The laminated core of our transformer is insulated from its clamping frame, and would float to some voltage if left so. It needs one connection to earth, and only one, since a second could close a loop for stray current. In service this carries no more than a small charging current.

On the frame side there is a painted clamp flange with a hole for an M8 bolt. Measured from that hole and from the flange's top face, two of the top yoke's sheets can be parted 44 mm inboard; their upper edges lie 28 mm down. The clamps later squeeze the sheets together again, so whatever goes between them must hardly spread the stack. They press only from 48 mm down, where the narrower outermost sheets begin. A stud hole crosses the yoke there, with its top 81 mm down, and must stay free.

Everything is under oil at up to 100 °C and can't be reached without lifting out the core. 500 a year.

A thin strip tucked between two sheets needs no hole in the core, and the clamps' pressure makes the contact. I chose soft copper, 0.5 thick and 30 wide, cut by laser, folded once and tinned. At 0.5 mm it hardly parts the sheets.

The upright leg reaches 68 mm down from the flange. Of this, 28 cross the open space above the sheets and 40 lie between them. The clamps grip the lower 20, which gives 20 x 30 = 600 mm² of pressed contact on each face, still ample for a charging current. The tip stops 13 mm above the stud hole.

The other leg lies flat on the flange, 58 long, with a 9 mm hole 44 from the fold for the M8 bolt. The flange's paint must come off under this leg, all round the hole, before the strap is bolted down, or it would insulate the joint. The narrowest section, beside that hole, is (30 - 9) x 0.5 = 10.5 mm², ample for a charging current. The fold has an inside radius of 1 mm, twice the thickness.

The part in CadQuery (millimetres):

```python
"""Core earth strap. The origin is the fold's inner corner, level with the flange's top face; the bolt hole lies 44 from it toward +y, and z points up."""

import cadquery as cq

CLEAR = {3: 3.4, 5: 5.5, 6: 6.6, 8: 9, 10: 11, 12: 13.5, 16: 17.5, 30: 31}
TROUGH_Z = 66
TROUGH_T = 4
FLOOR_Z = TROUGH_Z + TROUGH_T
WINDOW_H = 560
PACKETS = ((170, 47), (160, 64), (150, 72), (120, 85), (80, 92))  # strip width, half the stack
CORE_W = PACKETS[0][0]
FOOT_T = 12
LINER_T = 3
FOOT_Z = FLOOR_Z + 5  # the core's feet stay clear of the tank's floor
LOWER_YOKE_Z = FOOT_Z + FOOT_T + LINER_T + CORE_W / 2
LIMB_L = WINDOW_H + CORE_W
UPPER_YOKE_Z = LOWER_YOKE_Z + LIMB_L
FLANGE_HOLE_Y = 122
FRAME_TOP = UPPER_YOKE_Z + CORE_W / 2 + LINER_T
STRAP_Y = 78
STRAP_W = 30
STRAP_T = 0.5
STRAP_R = 1
STRAP_L = 58
STRAP_Z = PACKETS[-2][0] / 2 - 40  # its tip, above the yoke's middle
STRAP_TIP = UPPER_YOKE_Z + STRAP_Z - FRAME_TOP

strap = (
    cq.Workplane("YZ")
    .moveTo(0, STRAP_TIP)
    .lineTo(0, -STRAP_R)
    .tangentArcPoint((STRAP_R, 0), relative=False)
    .lineTo(STRAP_L, 0)
    .lineTo(STRAP_L, STRAP_T)
    .lineTo(STRAP_R, STRAP_T)
    .tangentArcPoint((-STRAP_T, -STRAP_R), relative=False)
    .lineTo(-STRAP_T, STRAP_TIP)
    .close()
    .extrude(STRAP_W / 2, both=True)
)

hole = (
    cq.Workplane("XY")
    .center(0, FLANGE_HOLE_Y - STRAP_Y)
    .circle(CLEAR[8] / 2)
    .extrude(2 * STRAP_T, both=True)
)

result = strap.cut(hole)
```
